- Meters hot and cold water in a mixing valve. Datum: the flat floor of its liner.
- Liner: bore 50.8, honed within 0.005. Hot slots at 16–21; a 55.5 mm ring groove at 0–14.5; a cold ring groove at 50–57. A spring recess, 37 across and 2.5 deep, lies in the floor.
- Fixed sleeve above: end at 60, throat 45.
- Travel 12.7. At the set point the piston is 1.3 off the floor with the cold port 2.5 open. On the floor, hot is shut.
- Normal work ends 7.6 above the set point. Beyond that cold must open again, then hot must shut.
- Pushrod: 11.8 across and 22 long between a 20 mm shoulder and a nut; 18 of overtravel against a 21/28 mm spring, 167–368 N.
- Return spring 35.5 across, 31.5 long at the set point.
- 8.6 bar, 82 °C. Friction must stay far below the return spring's 34 N.

A seal's friction would rival the return spring, so the piston is bare metal: stainless 316, turned, then ground to 50.76 for 0.04 mm of play.

Hot water enters a long groove 45 across, passes round a 3 mm bottom land and goes in under a lip 0.3 mm wide. The lip shuts on the liner's floor as a face seat, because a short overlap would leak too much.

On top, a 44.8 mm rim enters the sleeve's throat. Cold pressure on the 447 mm² step round it can push the port open if hot fails.

For the highest positions a second groove, 6.5 wide with 14 holes of 6.2, reaches the cold ring at 7.6 mm of rise. The bottom land leaves the ring groove and shuts the hot at 10.4.

The bridge is 4 thick, which leaves 18 of the rod's 22 mm for overtravel. Its three curved windows total 459 mm². Hot water's pressure drop through them lifts the piston against the cold on the step.

The part in OpenSCAD (millimetres):

```openscad
// Piston, at the set point. The liner's floor, the datum of the brief, is at z = -108 here; z points up.

$fn = 96;
eps = 0.01;

EDGE = 0.4;
TRAVEL = 12.7;
DROP = 1.3;  // the openings of the hot and the cold port
COLD_GAP = 2.5;
RISE = TRAVEL - DROP;
BYPASS_AT = 7.6;
LAND_EDGE = 0.2;
BORE = 50.8;  // the liner is honed and the piston ground, each within 0.005, so that any two go together
PISTON_PLAY = 0.04;
SLEEVE_END = -48;
THROAT_D = 45;
RIM_PLAY = 0.2;
COLD_Z = -54.5;
COLD_RING = 7;
HOT_Z = -89.5;
HOT_SLOT = 5;
HOT_SEAT = -108;
RIM_Z = SLEEVE_END - COLD_GAP;
STEP_Z = SLEEVE_END - RISE;
SKIRT_Z = HOT_SEAT + DROP;
RIM_BORE = 39;
SKIRT_BORE = 41;
LIP_D = 50.4;
LIP_W = 0.3;
BOTTOM_LAND = 3;
HOT_GROOVE_D = 45;
BYPASS = 6.5;
BYPASS_D = 46;
BYPASS_HOLE = 6.2;
BYPASS_HOLES = 14;
BYPASS_Z = COLD_Z - COLD_RING / 2 - BYPASS_AT - BYPASS / 2;
BRIDGE_Z = -79;
BRIDGE_T = 4;
BRIDGE_HOLE = 12;
BRIDGE_SINK = 15;
KIDNEYS = 3;  // the hot water's way through the bridge, a throttle that lifts the piston
KIDNEY_PCD = 28.5;
KIDNEY_W = 10;
KIDNEY_ARC = 30;

function groove(d, root, z, width) =
    [[d, z + width / 2], [root, z + width / 2], [root, z - width / 2], [d, z - width / 2]];

// The solid that a closed profile of [diameter, z] points sweeps about the z axis.
module revolved(profile) {
    rotate_extrude()
        polygon([for (p = profile) [p[0] / 2, p[1]]]);
}

function polar(radius, angle) = radius * [cos(angle), sin(angle)];

PISTON_D = BORE - PISTON_PLAY;
RIM_D = THROAT_D - RIM_PLAY;
HOT_EDGE = HOT_Z + HOT_SLOT / 2 + 1;
LAND_Z = SKIRT_Z + BOTTOM_LAND;
BRIDGE_TOP = BRIDGE_Z + BRIDGE_T;

// The profile runs down the outside and back up the inside.
PISTON_OUT = concat(
    [[RIM_D, RIM_Z], [RIM_D, STEP_Z], [PISTON_D - 2 * EDGE, STEP_Z], [PISTON_D, STEP_Z - EDGE]],
    groove(PISTON_D, BYPASS_D, BYPASS_Z, BYPASS),
    [[PISTON_D, HOT_EDGE], [HOT_GROOVE_D, HOT_EDGE], [HOT_GROOVE_D, LAND_Z],
     [PISTON_D - 2 * LAND_EDGE, LAND_Z], [PISTON_D, LAND_Z - LAND_EDGE],
     [PISTON_D, SKIRT_Z + EDGE], [LIP_D, SKIRT_Z]]
);
SKIRT_IN = [[LIP_D - 2 * LIP_W, SKIRT_Z], [SKIRT_BORE, SKIRT_Z + BOTTOM_LAND / 2], [SKIRT_BORE, BRIDGE_Z]];
BRIDGE_IN = [[BRIDGE_HOLE, BRIDGE_Z], [BRIDGE_HOLE, BRIDGE_TOP - (BRIDGE_SINK - BRIDGE_HOLE) / 2], [BRIDGE_SINK, BRIDGE_TOP]];
RIM_IN = [[RIM_BORE, BRIDGE_TOP], [RIM_BORE, RIM_Z]];

module kidney() {
    inner = (KIDNEY_PCD - KIDNEY_W) / 2;
    outer = (KIDNEY_PCD + KIDNEY_W) / 2;
    steps = 8;
    translate([0, 0, BRIDGE_Z - eps])
        linear_extrude(BRIDGE_T + 2 * eps) {
            polygon(concat(
                [for (i = [0 : steps]) polar(outer, KIDNEY_ARC * i / steps)],
                [for (i = [steps : -1 : 0]) polar(inner, KIDNEY_ARC * i / steps)]
            ));
            for (angle = [0, KIDNEY_ARC])
                rotate(angle)
                    translate([KIDNEY_PCD / 2, 0])
                        circle(d = KIDNEY_W);
        }
}

module bypass_hole() {
    depth = 6;
    translate([BYPASS_D / 2 - depth, 0, BYPASS_Z])
        rotate([0, 90, 0])
            cylinder(d = BYPASS_HOLE, h = depth + eps);
}

module piston() {
    difference() {
        revolved(concat(PISTON_OUT, SKIRT_IN, BRIDGE_IN, RIM_IN));

        for (k = [0 : KIDNEYS - 1])
            rotate(360 * k / KIDNEYS)
                kidney();

        for (k = [0 : BYPASS_HOLES - 1])
            rotate(360 * k / BYPASS_HOLES)
                bypass_hole();
    }
}

piston();
```
